Please work out the board inside a table top. The finished top is 900 x 700 mm. Laminate sheets, 0.8 mm thick, are glued to the board's two faces, and 0.8 mm strips to its long edges. The short ends stay bare and are in view: there the top, face sheet included, may show an edge of 10 mm at most.

A steel plate, 250 mm square, carries the top from below at its centre. Four screws hold it, at ±100 mm from the centre both ways, in M6 inserts 20 mm long. These need a 9 mm pilot hole, and their flanges, 14 mm wide and 1.2 mm thick, must lie level with the laminated underside.

A person may perch 350 mm from the centre towards a short end, with 1,000 N. Indoor use, wiped daily. 300 tops a year.

The inserts and the thin ends pull in opposite directions: 20 mm inserts need a thick board, the ends a thin one. I take 30 mm MDF and cut the ends away underneath. Each undercut is about 47 mm long in the board, with a convex 150 mm radius, and leaves 6.2 mm of board, or 7 mm with the face sheet. The full thickness still reaches 400 mm from the centre, past the perching person.

That load puts 225 N m on the top at the plate's edge, about 2 MPa over the full width.

The board is routed with both laminates already pressed on, all from the underside. The pilot holes end 23 mm above the laminated underside, 3 mm beyond the inserts, and leave 7.8 mm of board above. Counterbores of 14.5 mm take the flanges and cut 0.4 mm into the board. It is 698.4 mm wide, to leave room for the strips. MDF takes a smooth edge; the bare ends are sealed and painted black against damp.

CAD program (CadQuery, mm):

```python
"""Core."""

import cadquery as cq

TOP_L = 900
TOP_W = 700
CORE_T = 30
LAMINATE = 0.8  # high-pressure laminate
ARRIS = 0.4  # bevel that takes the sharpness off the laminate's edges
LIP = 7  # height of the short edges above the undercut
UNDERCUT_L, UNDERCUT_R = 50, 150  # length and radius of the convex undercut
TOP_T = CORE_T + 2 * LAMINATE
PANEL_W = TOP_W - 2 * LAMINATE  # between the edge strips
FLAT_L = TOP_L - 2 * UNDERCUT_L  # of the underside
SCREW_PITCH = 200  # four M6 screws on a square
PILOT_D, PILOT_DEEP = 9, 23  # for M6 x 20 screw-in inserts
SEAT_D = 14.5  # counterbore, as deep as an insert's flange is thick: it stops the insert level with the underside
FLANGE_T = 1.2


def top_profile():
    """The top's long side, with its underside on z = 0."""
    return (
        cq.Workplane("XZ")
        .moveTo(-FLAT_L / 2, 0)
        .lineTo(FLAT_L / 2, 0)
        .radiusArc((TOP_L / 2, TOP_T - LIP), -UNDERCUT_R)
        .lineTo(TOP_L / 2, TOP_T - ARRIS)
        .lineTo(TOP_L / 2 - ARRIS, TOP_T)
        .lineTo(-TOP_L / 2 + ARRIS, TOP_T)
        .lineTo(-TOP_L / 2, TOP_T - ARRIS)
        .lineTo(-TOP_L / 2, TOP_T - LIP)
        .radiusArc((-FLAT_L / 2, 0), -UNDERCUT_R)
        .close()
    )


low = LAMINATE
high = TOP_T - LAMINATE

screws = cq.Workplane("XY").rarray(SCREW_PITCH, SCREW_PITCH, 2, 2)
pilots = screws.circle(PILOT_D / 2).extrude(PILOT_DEEP)
seats = (
    cq.Workplane("XY")
    .rarray(SCREW_PITCH, SCREW_PITCH, 2, 2)
    .circle(SEAT_D / 2)
    .extrude(FLANGE_T)
)
slab = cq.Workplane("XY", origin=(0, 0, low)).box(TOP_L, TOP_W, high - low, centered=(True, True, False))

result = top_profile().extrude(PANEL_W / 2, both=True).cut(pilots).cut(seats).intersect(slab)
```
